Two small ball bearings carry a spindle that drives a cutting blade at 12,000 rpm. A spring washer presses on the upper bearing's outer ring. That push has to reach the lower bearing's outer ring.

- Both bearings are 4 x 12 x 4 and sit in one straight bore of 12.01.
- The facing sides of the bearings are 21.2 apart.
- Inner rings are 6.4 across and turn with the 4 mm spindle; nothing may touch them.
- Axial force about 25 N.
- It must come out by hand when bearings are changed; 300 a year.

This is a short tube between the outer rings, turned and parted from 304 stainless tube. It needs no coating, so nothing can flake into the bearings.

The length is 21.2 mm. Both ends are faced square, since a tilted end would tilt a ring at 12,000 rpm.

The outside is 11.5 mm, which leaves 0.25 mm all round, so the tube drops out of the bore. The wall is 1 mm. The bore of 9.5 mm then stays 1.5 mm clear of the inner rings. Strength doesn't matter here: 25 N over 33 mm² is under 1 MPa.

CAD program (CadQuery, mm):

```python
"""Spindle spacer."""

import cadquery as cq

FELT_TOP = 860
HEAD_Z = 1006
TOOL_RISE = 25
TOOL_BOTTOM = -61
BLADE_D = 38
AXLE_Z = FELT_TOP + TOOL_RISE + BLADE_D / 2 - HEAD_Z
BLADE_RING = (12, 4)
WAVE_GAP = 0.8
SPINDLE_SEAT = 11

FORK_TOP = TOOL_BOTTOM - AXLE_Z
SPINDLE_SHOULDER = FORK_TOP - WAVE_GAP
d = BLADE_RING[0] - 0.5
wall = 1
length = SPINDLE_SHOULDER - SPINDLE_SEAT - 2 * BLADE_RING[1]

result = (
    cq.Workplane("XY")
    .circle(d / 2)
    .circle(d / 2 - wall)
    .extrude(length)
)
```
